Two of these hold a robot's locker cabinet 60 mm above its deck, so that plugs and leads have room between them. Through each one, two vertical M8 bolts 280 mm apart run from the cabinet into posts under the deck, and round each bolt stands a steel sleeve, 14 mm in diameter and 57 mm long, whose top is level with the cabinet's underside and which is to carry the bolt's clamping force. The pair shares about 1,000 N of cabinet and goods on a deck 416 mm wide, in dry rooms and in plain sight; 400 are needed a year.

Square tube of 60 x 60 x 3 mm gives the height straight from stock, with flat faces for deck and cabinet. It has a fifth of the metal of a solid bar, and 500 N on each is a small load for it.

The bolts are the real danger, because they would pull the upper wall in. The upper wall therefore has 14.3 mm holes, through which the sleeves drop until they stand on the lower wall: 3 + 57 = 60 mm. The lower wall has only 9 mm holes for the bolts. The clamping force runs down the sleeve into the deck.

Each piece is sawn to 364 mm, which leaves 42 mm beyond each bolt and keeps the ends 26 mm inside the deck's edges. After drilling it is powder coated, as it stays visible.

The part in FreeCAD (millimetres):

```python
"""Bearer."""

import FreeCAD as App
import Part
from FreeCAD import Vector

DOWN = Vector(0, 0, -1)
SIDES = (-1, 1)
CLEAR = {3: 3.4, 4: 4.5, 5: 5.5, 6: 6.6, 8: 9}  # ISO 273 clearance holes
POST_Y = 140
BEARER_S = 60
BEARER_T = 3
BEARER_L = 364
CRUSH_D = 14  # sleeves that carry the bolts' load through the bearers


def rods(d, starts, way, length):
    return [Part.makeCylinder(d / 2, length, p, way) for p in starts]


def along_y(side, y0, y1, r):
    """A square bar along y, its four long edges rounded."""
    bar = Part.makeBox(side, y1 - y0, side, Vector(-side / 2, y0, -side / 2))
    middle = (y0 + y1) / 2
    long_edges = [e for e in bar.Edges if abs(e.CenterOfMass.y - middle) < 0.001]
    return bar.makeFillet(r, long_edges)


bearer = along_y(BEARER_S, -BEARER_L / 2, BEARER_L / 2, 2 * BEARER_T)
bearer = bearer.cut(along_y(BEARER_S - 2 * BEARER_T, -BEARER_L, BEARER_L, BEARER_T))
for d, deep in ((CLEAR[8], BEARER_S), (CRUSH_D + 0.3, BEARER_T)):
    for hole in rods(d, [Vector(0, s * POST_Y, BEARER_S / 2) for s in SIDES], DOWN, deep):
        bearer = bearer.cut(hole)

result = bearer.removeSplitter()
Part.show(result)
```
